- One at each end of a magnet rotor: closes the ends of the magnets' pockets, and gives metal that can be removed to balance the finished rotor.
- Shaft seat: 22.03 mm steel. The ring must stay tight at 3,750 r/min with the rotor at 120 °C.
- Room along the shaft: 4 mm, beside the magnet carrier.
- Magnets: 34.3 mm inside, 40.3 mm outside. Their flux must not be short-circuited at the ends.
- A thin glass-fibre sleeve, bore 40.4 mm, is pushed over ring and magnets and covers 2 mm of the ring.
- 8,000 a year.

Steel would bridge the magnets' ends, so the ring has to be non-magnetic. Brass is, and it turns and drills cleanly, which matters for a part that is drilled again on the balancing machine.

It is 40.3 mm across, level with the magnets, so it closes the pockets up to its bevel. That 1 mm bevel on the edges leads the fragile sleeve on. It fills the 4 mm available, to leave the most depth for drilling.

The bore is 21.97, which gives 0.06 mm of shrink. Heated to 250 °C it opens by about 0.10 and slides on. Brass grows more than steel: from 20 to 120 °C the fit loses about 22 x 100 x 8.5e-6 = 0.02 mm, so about 0.04 remains. Both faces are alike, and it fits either end.

The model, in FreeCAD:

```python
"""Balancing ring. It closes the magnets' pockets and leads the sleeve on; the finished rotor is balanced by drilling it."""

import FreeCAD as App
import Part
from FreeCAD import Vector

LEAD_IN = 0.5
CORE_FIT = 0.03
BALANCE_FIT = 0.06  # the brass rings are shrunk on the cores' seat, and stay tight on a hot rotor
STATOR_BORE = 42
GLUE = 0.05
AIR_GAP = 0.5
SLEEVE_T = 0.3
ROTOR_D = STATOR_BORE - 2 * AIR_GAP
MAGNET_D = ROTOR_D - 2 * (SLEEVE_T + GLUE)
CORE_BORE = 22
BALANCE_T = 4
BALANCE_BEVEL = 1


def rims(shape, d):
    """The circular edges of diameter d."""
    return [e for e in shape.Edges if isinstance(e.Curve, Part.Circle) and abs(e.Curve.Radius - d / 2) < 1e-4]


def hub_bore(d, length):
    return Part.makeCylinder(d / 2, length + 2, Vector(0, 0, -1))


def turned_ring(d, bore, length, bevel):
    ring = Part.makeCylinder(d / 2, length).cut(hub_bore(bore, length))
    ring = ring.makeChamfer(bevel, rims(ring, d))
    return ring.makeChamfer(LEAD_IN, rims(ring, bore))


BALANCING_RING = (MAGNET_D, CORE_BORE + CORE_FIT - BALANCE_FIT, BALANCE_T, BALANCE_BEVEL)

result = turned_ring(*BALANCING_RING)
Part.show(result)
```
